One design has to serve both ends of a robot: sensors at the front, charging contacts at the rear. Volume is 200 a year. Datum: the vertical face of a steel beam, on the robot's centre line; heights are from the ground.
- The beam's face spans heights 100 to 128, with M4 threads at ±86, height 119.
- Front: a 72 g camera, 90 x 25 x 25, its back 27 ahead of the beam, with two M3 threads at ±22.5, height 132. Below it is an M12 sensor, 38 long, with its face 55 ahead of the beam at height 108, and a nut 6 thick on each side.
- Rear: an insulating block 150 wide on the same plane and M3 pattern. Terminals with 12 mm hexagons stick out of its back at ±61 and must stay reachable. A dock pushes the block with 40 N.
- Indoors.

Both loads use the same plane and screws, so one hat-shaped bracket carries either. It is 2 mm 5052 sheet, laser cut with four bends, and needs no coating indoors.

The crown is 100 wide and 51 high and stands 27 ahead of the beam. The space behind it is 25 deep. The M12 sensor's tail needs 8 of that, and the rest is for its lead. The terminals' hexagons begin 54 from the centre, so a crown that ends at 50 leaves them free on both sides.

The feet lie flat on the beam. The dock pushes at height 132, 4 above the beam's top edge, so the feet tip on that edge, and the two M4 screws, 9 below it, hold them with about 9 N each. The crown bends most at the 12.2 sensor hole. With 20 N on each side acting 27.5 from its leg, the moment is 550 N mm, about 21 MPa on the 39 mm that remain. The rear bracket keeps the unused sensor hole, so there is only one part to stock.

The model, in CadQuery:

```python
"""Nose bracket. The origin is on the ground at the robot's middle; the beam's face is at y = -344, and ahead of it is toward -y."""

import cadquery as cq

CLEAR = {3: 3.4, 4: 4.5, 5: 5.5, 6: 6.6, 8: 9.0}

WINDOW_Z = 132
SONAR_Z = 108
SONAR_D = 12
CASTOR_Y = 290
BEAM_W = 108
BEAM_FACE = -CASTOR_Y - BEAM_W / 2
NOSE_Y, NOSE_T, NOSE_CROWN, NOSE_FOOT, NOSE_Z = -371, 2, 50, 95, (94, 145)
NOSE_SCREWS = [(-86, 119), (86, 119)]
CAMERA_SCREWS = [(-22.5, WINDOW_Z), (22.5, WINDOW_Z)]

half = [
    (NOSE_CROWN, NOSE_Y),
    (NOSE_CROWN, BEAM_FACE - NOSE_T),
    (NOSE_FOOT, BEAM_FACE - NOSE_T),
    (NOSE_FOOT, BEAM_FACE),
    (NOSE_CROWN - NOSE_T, BEAM_FACE),
    (NOSE_CROWN - NOSE_T, NOSE_Y + NOSE_T),
]

# Bent sheet: inside radii are NOSE_T, outside radii twice that
bracket = (
    cq.Workplane("XY", origin=(0, 0, NOSE_Z[0]))
    .polyline(half + [(-x, y) for x, y in half[::-1]])
    .close()
    .extrude(NOSE_Z[1] - NOSE_Z[0])
    .edges("|Z and (not (<X or >X or <Y or >Y))")
    .fillet(NOSE_T)
    .edges("|Z and (<Y or >Y) and (not (<X or >X))")
    .fillet(2 * NOSE_T)
)

# Screw holes in the feet; camera screws and sonar in the crown
holes = (
    cq.Workplane("XZ", origin=(0, BEAM_FACE, 0))
    .pushPoints(NOSE_SCREWS)
    .circle(CLEAR[4] / 2)
    .pushPoints(CAMERA_SCREWS)
    .circle(CLEAR[3] / 2)
    .pushPoints([(0, SONAR_Z)])
    .circle((SONAR_D + 0.2) / 2)
    .extrude(BEAM_FACE - NOSE_Y)
)

result = bracket.cut(holes)
```
